- Datum: beam centre x 0, y 0; this part's lower end z 0.
- Job: locks to a height gauge's beam above the slider and holds a thumbwheel, which moves the slider finely.
- Beam: 22 × 6 mm, with front rebates 2.5 wide and 0.6 deep. The scale between them must not be touched.
- Thumbwheel: 12 mm across, 7.94 wide, axis parallel to the beam at x −19, y 0; it must be turnable by finger and have little end play.
- Stud on that axis: M4 thread, with a 5 mm head above the wheel; fitted from above.
- Flat gib on the beam's +x edge: 2 thick, 4.5 wide, 19.5 long. An M3 screw locates it at z 16.5 and an M4 screw locks it at z 9.
- Load: 15 N along the beam, from the wheel.
- Room: 24 mm of beam at the top of travel.
- 3,000 a year; oily, handled.

This part only anchors the wheel, so it can be short and run with more clearance than a measuring slide. It is 20 mm high, investment-cast in C45, then milled, ground on its bevels and chromed.

The wheel slot is 8 mm high, leaving 0.06 mm of end play before plating. It is cut to x −12.5: that clears the wheel by 0.5 mm and leaves 1.5 mm of wall beside the beam. The nose stops at x −23, so the wheel stands 2 mm proud for the finger.

Above the slot the hole is 5.8 mm, so the stud's head can pass down to the wheel. Below, 4.8 mm clears its thread.

Two lips run in the beam's rebates with 0.08 mm of play and stay 0.2 mm off the scale, with a bevelled window between them. The rear wall stands 2.08 mm from the beam for the gib, and is 5.4 mm thick for the lock thread.

The part in build123d (millimetres):

```python
"""Carriage."""

from math import copysign, radians, tan
from build123d import *

M3 = 3
M4 = 4
PLAY = 0.08
BEAM_W = 22
BEAM_T = 6
REBATE = 0.6
SCALE_Y = -BEAM_T / 2
REBATE_Y = SCALE_Y + REBATE
LOCK_D = M4
GIB_T = 2
HEAD_T, HEAD_REAR, GIB_WALL = 10, 18.5, BEAM_W / 2 + GIB_T + PLAY
WINDOW = (-4.8, 6.7)
LIP_GAP, LIP_T, LIP_CLEAR_W = 0.2, 0.6, 17.5
LIP_Y = SCALE_Y - LIP_GAP - LIP_T
CARRIAGE_H, CARRIAGE_NOSE, CARRIAGE_BEVEL, CARRIAGE_CHAMFER = 20, -23, 15, 2
CARRIAGE_LOCK, CARRIAGE_GIB_SCREW = 9, 16.5
SLOT_W, SLOT_END = 8, -12.5
FEED_X = -19
STUD_HOLE, STUD_HEAD_HOLE = 4.8, 5.8


def corners(x0, y0, x1, y1):
    return [(x0, y0), (x1, y0), (x1, y1), (x0, y1)]


def window_side(x, bevel):
    """One side of the opening over the scale: a lip's edge at x, and its bevel."""
    run = (HEAD_T / 2 + LIP_Y + 1) / tan(radians(bevel))
    return [(x + copysign(run, x), -HEAD_T / 2 - 1), (x, LIP_Y), (x, BEAM_T / 2)]


CARRIAGE_WINDOW = window_side(WINDOW[1], CARRIAGE_BEVEL) + window_side(WINDOW[0], CARRIAGE_BEVEL)[::-1]


def channel(length, window, play):
    """The way for beam and gib: it bears in the rebates, and the lips clear the scale."""
    with BuildPart() as way:
        with BuildSketch():
            Polygon(*corners(-BEAM_W / 2, REBATE_Y - play, GIB_WALL, BEAM_T / 2), align=None)
            Polygon(*corners(-LIP_CLEAR_W / 2, SCALE_Y - LIP_GAP, LIP_CLEAR_W / 2, 0), align=None)
            Polygon(*window, align=None)
        extrude(amount=length)
    return way.part


def rear_face(*heights):
    return [Plane((HEAD_REAR, 0, z), z_dir=(1, 0, 0)) for z in heights]


with BuildPart() as carriage:
    with BuildSketch(Plane.XZ):
        Polygon(*corners(CARRIAGE_NOSE, 0, HEAD_REAR, CARRIAGE_H), align=None)
        with Locations((CARRIAGE_NOSE, CARRIAGE_H / 2)):
            Rectangle(2 * (SLOT_END - CARRIAGE_NOSE), SLOT_W, mode=Mode.SUBTRACT)
    extrude(amount=HEAD_T / 2, both=True)
    chamfer(carriage.edges().group_by(Axis.X)[0].group_by(Axis.Y)[0], CARRIAGE_CHAMFER)
    add(channel(CARRIAGE_H, CARRIAGE_WINDOW, PLAY), mode=Mode.SUBTRACT)
    with Locations(*rear_face(CARRIAGE_LOCK)):
        Hole(LOCK_D / 2, HEAD_REAR - GIB_WALL)
    with Locations(*rear_face(CARRIAGE_GIB_SCREW)):
        Hole(M3 / 2, HEAD_REAR - GIB_WALL)
    with Locations((FEED_X, 0, CARRIAGE_H)):
        CounterBoreHole(STUD_HOLE / 2, STUD_HEAD_HOLE / 2, CARRIAGE_H / 2)

result = carriage.part
```
